On each of a robot's two arms, a cable chain ends on the moving stage, and this bracket holds that end; 600 a year. Take the line where the chain's flat side meets the stage's front face as x = 0, y = 0, with z up from 100 mm below the stage's top: the chain is 38 mm wide, centred on y = -24, and is fixed by two M4 screws at z = 105, y = -14.5 and -33.5, then runs straight up before it bends, to z = 380 with the arm up and to z = 830 with the stage 900 mm lower. The stage's front wall can take M4 threads between z = 0 and 100, but a hose slot begins at x = -13 and must stay open. The stage moves at 1.2 m/s, and the chain with its lines weighs under 1 kg.

The chain is fixed above the stage's top, so the bracket has to stand up beyond its own screws. An angle of 2 mm S235 does it: the long leg, 44 mm deep, lies flat against the chain's side, and the fold stiffens it.

It is 248 mm high. The lower 100 mm lies on the stage, and the rest backs the chain's upright run for some 130 mm above its end bracket, so that part can't sway that way at each start and stop. Above the bracket the chain stands free, for 132 mm with the arm up and 582 mm with it down; there only the stops in its own links hold it, and it can still sway by their play.

The foot on the stage is only as wide as the hose slot allows, ending at x = -13. Two M4 screws at z = 10 and 80 hold it, spread to resist tilting. The chain's screws go into clinch nuts on the far face. The blank is cut by laser, bent once and zinc plated.

The model, in OpenSCAD:

```openscad
// Chain carrier.

$fn = 96;

CLEAR_4 = 4.5;
CLINCH_4 = 5.4;
CARRIER_Z = 1010;
CARRIER_H = 248;
CARRIER_D = 44;
CARRIER_T = 2;
ARM_CHAIN_WIDTH = 38;
ARM_CHAIN_MOVING = 260;
CHAIN_TONGUE = 30;
ARM_BEND_Y = -24;
ARM_BEND_Z = 1390;
FLANGE_X = -13;
eps = 0.01;

// Height of the chain's end bracket screws on the carrier
CHAIN_SCREW_Z = ARM_BEND_Z - ARM_CHAIN_MOVING - CHAIN_TONGUE / 2 - CARRIER_Z;

function arc(centre, r, from, to, n = 24) =
    [for (i = [0:n]) let (a = from + (to - from) * i / n) centre + r * [cos(a), sin(a)]];

// The section of the sheet, bent at an inner radius of t.
module folded(t) {
    bend = [-t, -2 * t];
    polygon(concat(
        [[t, -CARRIER_D]],
        arc(bend, 2 * t, 0, 90),
        [[FLANGE_X, 0], [FLANGE_X, -t]],
        arc(bend, t, 90, 0),
        [[0, -CARRIER_D]]
    ));
}

// A hole through the sheet, along z.
module drill(d) {
    translate([0, 0, -eps])
        cylinder(d = d, h = CARRIER_T + 2 * eps);
}

difference() {
    linear_extrude(CARRIER_H)
        folded(CARRIER_T);

    // Clearance holes in the flange
    for (z = [10, 80])
        translate([-7, -CARRIER_T, z])
            rotate([-90, 0, 0])
                drill(CLEAR_4);

    // Holes with a clinch nut behind them, for the chain's moving end
    for (y = [-ARM_CHAIN_WIDTH / 4, ARM_CHAIN_WIDTH / 4])
        translate([0, ARM_BEND_Y + y, CHAIN_SCREW_Z])
            rotate([0, 90, 0])
                drill(CLINCH_4);
}
```
